We need the base of a palm-sized two-wheel balancing robot, 10,000 a year. Take x along the axle and y forward, from the base's centre.

- On top: a controller on M2 spacers at x ±27, y ±22, with 150 g of payload.
- Below: two motors along x, from ±15 out to ±30, each with a flat 6.6 mm wide against the underside from ±16.2 to ±29.7. Their clamps hang on M2 screws at x ±23.5, y ±9.5. From x ±30 outward the motors' gearheads rise 1 mm above the base's underside, so the base must end there.
- A circuit board on each motor's tail must pass up through the base from below. The boards are 12 mm wide in y. With their parts and solder tails they fill x ±10 to ±14.7.
- On landing, each wheel pushes up with 55 N at x ±48.75, through its motor, while the payload holds back at the spacers.

The base should weigh under 10 g, stay within 60 mm in y, and not short a controller's solder joints. It is used indoors.

The base must be light, flat and insulating, so I take 2 mm phenolic laminate, drilled and routed from sheet with no tool to pay for. The outline is 60 x 50 with R3 corners: it ends level with the motors' outer ends and 3 mm beyond the spacer holes.

One window, 30 x 15, lets both boards through. Its ends stop at x ±15, so each motor's flat is seated over its whole length and the solder tails still have 0.3 mm. All eight holes are 2.2 mm, free for M2. Four slots, 15 x 1.6, lie at y ±12 and ±22.

Landing bends the base by 55 × (48.75 − 27) = 1,200 N mm. Across window and slots 28.6 mm of width remains, so the stress is 1,200 / (28.6 × 2² / 6) = 63 MPa. At 1.5 mm thick it would be 112 MPa, too close to what laminate bears.

The model, in build123d:

```python
"""Plate."""

from build123d import *

PLATE_L, PLATE_W, PLATE_T, PLATE_R = 60, 50, 2, 3
WINDOW_L, WINDOW_W, WINDOW_R = 30, 15, 1
SLOT_L, SLOT_W, SLOT_Y = 15, 1.6, (-22, -12, 12, 22)
CORNER_HOLES = (54, 44)
CLAMP_HOLES = (47, 19)
M2_CLEAR = 2.2

with BuildPart() as plate:
    with BuildSketch():
        RectangleRounded(PLATE_L, PLATE_W, PLATE_R)
        RectangleRounded(WINDOW_L, WINDOW_W, WINDOW_R, mode=Mode.SUBTRACT)
        with Locations(*((0, y) for y in SLOT_Y)):
            SlotOverall(SLOT_L, SLOT_W, mode=Mode.SUBTRACT)
    extrude(amount=PLATE_T)
    for pattern in (CORNER_HOLES, CLAMP_HOLES):
        with GridLocations(*pattern, 2, 2):
            Hole(M2_CLEAR / 2)

result = plate.part
```
